This arm links a flap's steel back plate to its turning axis. Two are used, at x ±40, and I want one part for both: 500 a year.

Flap shut, measured up from the axis: the plate starts at 14 and ends at 98, with its front face 3.8 behind the axis. Between heights 17 and 75 the flap's skin leaves at least 4 in front of the axis. The tail runs in a slot 4 wide, cut through nylon 13 to 19 behind the axis. In the door, the slot's lower end is 13 below the axis.

The flap opens by 114°, to 24° below level. Then, measured in the door:
- a nylon stop faces down, 8 above the axis and 13 to 19 behind it;
- a spring's hook, 0.7 wire, presses up on the right arm, 2.65 above the axis and 9.4 behind it.

The pin is 3 in diameter. On the left, a damper's key, 2.4 wide, reaches 3 from the axis toward the plate.

Someone leaning on the open flap puts 10 N on each arm, 91 out.

The load at the stop follows from the levers: 10 x 91 / 14.25 = 64 N. In 3 mm steel the tail is 4.6 mm wide where the hook's seat begins, and bends there at about 43 MPa; the neck just below the plate sees about 55. S355 carries that with a wide margin, and 3 mm leaves 0.5 mm on each side in the slots.

Everything lies in one flat outline, so the arm is laser cut without bends. It is tumbled, then welded to the plate and coated.

The long edge lies on the plate up to 70 mm from the axis, which gives about 56 mm for stitch welds. The front edge stays within 1.5 mm ahead of the axis over the plate, clear of the skin.

Behind the pivot, the tail has a flat that meets the stop squarely at 114° and a second seat for the spring's hook. The 3.2 mm hole runs on the pin. A 2.6 mm keyway opens from it for the damper. The right arm has the keyway too, unused, so both arms are the same part.

The slot's lower edge sets the tail's length. The tip swings 17.44 mm from the axis and the edge lies at 18.38, which leaves 0.94 mm. A tail 1 mm longer would leave 0.04 mm, less than the 0.1 mm that the hole can shift on its pin, and could catch there. At this length 2.5 mm of flat bears on the stop, from 13 to 15.5 behind the axis.

CAD program (build123d, mm):

```python
"""Flap arm. The origin is on the pivot axis; with the flap shut, Y points up and Z to the front.
The tail, drawn as it lies when open, takes the spring's hook and meets the nylon stop."""

from build123d import *

sheet = 1.2
flap_open = 114
flap_back = -5
arm_t = 3
arm_length = 70
stop_rise = 8
key_w = 2.4
key_reach = 3
lug_r = 3.2
pin_d = 3
wire_d = 0.7
coil_r = 2.3


def rounded(corners, inset=0):
    """A polygon of (x, y, corner radius)."""
    with BuildSketch() as shape:
        Polygon(*[c[:2] for c in corners], align=None)
        for x, y, *radius in corners:
            if any(radius):
                fillet(shape.vertices().sort_by_distance((x, y, 0))[0], radius[0])
        if inset:
            offset(amount=-inset, kind=Kind.INTERSECTION)
    return shape.sketch


def cutout(at, length, width, radius=0, rotation=0):
    with Locations(at):
        if radius:
            RectangleRounded(length, width, radius, rotation, mode=Mode.SUBTRACT)
        else:
            Rectangle(length, width, rotation, mode=Mode.SUBTRACT)


seat, hook_seat = flap_back + sheet, coil_r + wire_d / 2
with BuildPart() as arm:
    with BuildSketch(Plane.YZ):
        Circle(lug_r + 1.2)
        add(rounded([(0, -3.5), (10, seat, 4), (arm_length, seat), (arm_length, 1, 2), (12, 1.5, 4), (0, 4)]))
        with Locations(Rot(Z=-flap_open)):
            Polygon((-2.5, -1.5), (hook_seat, -7), (hook_seat, -10.5), (5.5, -16.5), (stop_rise, -15.5), (stop_rise, -9), (5.5, -2), (2.5, 1.5), align=None)
        Circle(pin_d / 2 + 0.1, mode=Mode.SUBTRACT)
        cutout((key_reach / 2, 0), key_reach + 0.4, key_w + 0.2, 0.3)  # keyway for the damper
    extrude(amount=arm_t / 2, both=True)

result = arm.part
```
